Cables enter a palletizing robot through a junction box behind its base. This piece is the box's floor, side walls and upper rim. Measure from the front end, the underside and the middle plane.

- A lid, 137 long and 200 wide, seals on the rim at height 140. Its four M4 screws stand 10.5 and 126.5 from the front, 89 to each side.
- A front wall and a rear frame are joined inside the ends. A connector plate, 200 × 140, covers the rear.
- A circuit board, 80 long and 110 across, goes in from above. Its four M3 posts stand 35 and 105 from the front, 50 to each side.
- An M10 air fitting passes the left wall, seen from behind, 110 from the front and 122 up.
- Dusty hall, occasional drips.
- 100 a year.

Lid and connector plate fix the outside at 200 × 140 × 137. I make floor, walls and rim from one strip of 2.5 mm S235, laser-cut and folded four times, so no long edge needs a seam that could leak. The ends stay open for the front wall and the frame.

The upper edges turn inward by 18 mm. That gives the lid a flat rim and still leaves 164 mm between the lips, enough for the 110 mm board. An M4 thread cut in 2.5 mm sheet would have only three and a half turns, so the lips get 5.4 mm holes for clinch nuts. The board's posts are pressed into 4.2 mm holes in the floor.

The lips are folded first, while the walls are still flat. The holes are drilled after folding, so bending errors don't shift them against lid and board. The air fitting gets a plain 11 mm hole and a nut.

The part in build123d (millimetres):

```python
"""Box body."""

from math import atan2, cos, degrees, radians, sin
from build123d import *

CLEAR = {3: 3.4, 4: 4.5, 5: 5.5, 6: 6.6, 8: 9, 10: 11, 12: 13.5, 16: 17.5}


def polar(r, angle, at=(0, 0)):
    return at[0] + r * cos(radians(angle)), at[1] + r * sin(radians(angle))


def corners(x, y, at=(0, 0)):
    return [(at[0] + i * x, at[1] + j * y) for i, j in ((1, 1), (-1, 1), (-1, -1), (1, -1))]


BOX_LENGTH = 137
BOX_W = 200
BOX_H = 140
BOX_T = 2.5
BOX_LIP = 18
CLINCH_HOLE = 5.4                       # for the lid's M4 nuts
LID_SCREWS = corners(58, 89, (BOX_LENGTH / 2, 0))
AIR_INLET = (110, 122)                  # on the left wall seen from behind (-Y), from the front end and the underside
BOARD_AT = (70, 0)
BOARD_SCREWS, STANDOFF_D = corners(35, 50), 4.2


def outline(points):
    """A plate's outline through (x, y) or (x, y, corner radius)."""
    with BuildSketch() as sketch:
        with BuildLine():
            Polyline([p[:2] for p in points], close=True)
        make_face()
        for x, y, r in (p for p in points if len(p) == 3):
            fillet(sketch.vertices().sort_by_distance((x, y, 0))[0], r)
    return facing_up(sketch.sketch)


def facing_up(sketch):
    return Sketch([face if face.normal_at().Z > 0 else -face for face in sketch.faces()])


def turns_of(line):
    """Heading of each leg of a folded strip, and the turn at each bend (left is positive)."""
    ways = [degrees(atan2(b[1] - a[1], b[0] - a[0])) for a, b in zip(line, line[1:])]
    return ways, [(b - a + 180) % 360 - 180 for a, b in zip(ways, ways[1:])]


def folded(line, t):
    """Edge view of a folded strip: the sheet lies left of the line; a bend is (x, y, inside radius)."""
    ways, turns = turns_of(line)
    under, over = [line[0]], [polar(t, ways[0] + 90, line[0])]
    for (x, y, r), way, turn in zip(line[1:-1], ways, turns):
        under.append((x, y, r + t * (turn > 0)))
        over.append((*polar(t / cos(radians(turn / 2)), way + 90 + turn / 2, (x, y)), r + t * (turn < 0)))
    return outline(under + [line[-1], polar(t, ways[-1] + 90, line[-1])] + over[::-1])


def holes(spots, d, z0, z1):
    with Locations(*[(x, y, (z0 + z1) / 2) for x, y in spots]):
        Cylinder(d / 2, abs(z1 - z0), mode=Mode.SUBTRACT)


BOX_FOLD = [(BOX_LIP - BOX_W / 2, BOX_H), (-BOX_W / 2, BOX_H, BOX_T), (-BOX_W / 2, 0, BOX_T),
            (BOX_W / 2, 0, BOX_T), (BOX_W / 2, BOX_H, BOX_T), (BOX_W / 2 - BOX_LIP, BOX_H)]
STANDOFFS = [(BOARD_AT[0] + x, BOARD_AT[1] + y) for x, y in BOARD_SCREWS]
AIR_THREAD = 10

with BuildPart() as body:
    extrude(Plane.YZ * folded(BOX_FOLD, BOX_T), BOX_LENGTH)
    holes(LID_SCREWS, CLINCH_HOLE, BOX_H - BOX_T, BOX_H)
    holes(STANDOFFS, STANDOFF_D, 0, BOX_T)
    with BuildSketch(Plane.XZ.offset(BOX_W / 2)):
        with Locations(AIR_INLET):
            Circle(CLEAR[AIR_THREAD] / 2)
    extrude(amount=-BOX_T, mode=Mode.SUBTRACT)

result = body.part
```
